When a ball carriage is taken off its rail, nothing holds the loaded balls on the rail side. This piece does, one for each row. Distances are from the rail's centre plane, at the height of the balls.

1. Balls: 2 mm, centred 4.85 mm out, in a body 29.9 mm long.
2. On the rail, the piece runs in a slot 0.6 mm wide whose floor is 3.3 mm out. It may touch neither balls nor rail.
3. Past each end of the body it must lift the balls out of the rail's groove, without a step, into a turn of 1.65 mm radius.
4. End caps hold it in straight seats 0.45 mm wide, centred 4.69 mm out. The seats end 4 mm from the body.
5. Balls are snapped in past it at mid-span during assembly, and it must spring back.
6. Humid air; 100,000 a year.

Between the balls, which reach in to 3.85 mm, and the slot's floor at 3.3 mm there is 0.55 mm. A 0.4 mm wire centred 3.58 mm out leaves 0.07 mm to the balls and 0.08 mm to the floor, and it fits the 0.45 mm seats.

It has to bow and return when balls are snapped in, so it is stainless spring steel, 301, which also suits the damp. It is straightened from coil and bent in one plane.

Past the body each end curves outward on a 2.8 mm radius through 45 degrees. A ball meets this ramp at about 17 degrees and is lifted gradually. A 1 mm bend then turns the wire parallel again, 1.11 mm further out, in line with the seat.

The tails are straight for 1.1 mm and end 3.8 mm from the body. They can slide in the seats, so an error of length does not bow the span.

The part in CadQuery (millimetres):

```python
"""Retaining wire. It lies at its place in y, and in the plane z = 0."""

import math

import cadquery as cq

BODY_L = 29.9
WIRE_D, WIRE_Y = 0.4, 3.58
RAMP_R, RAMP_ANGLE, NECK_R, TAIL_L = 2.8, 45, 1, 1.1  # the ramp, the bend back to the axis, and the straight tail


def wire_end(line):
    """Centre line of the wire's ramp, neck and tail, from the end of line on."""
    run = math.sin(math.radians(RAMP_ANGLE))
    rise = 1 - math.cos(math.radians(RAMP_ANGLE))
    return (
        line
        .tangentArcPoint((RAMP_R * run, RAMP_R * rise))
        .tangentArcPoint((NECK_R * run, NECK_R * rise))
        .line(TAIL_L, 0)
    )


path = wire_end(cq.Workplane("XY").moveTo(0, WIRE_Y).lineTo(BODY_L / 2, WIRE_Y))

wire = (
    cq.Workplane("YZ")
    .moveTo(WIRE_Y, 0)
    .circle(WIRE_D / 2)
    .sweep(path)
    .mirror("YZ", union=True)
)

result = wire
```
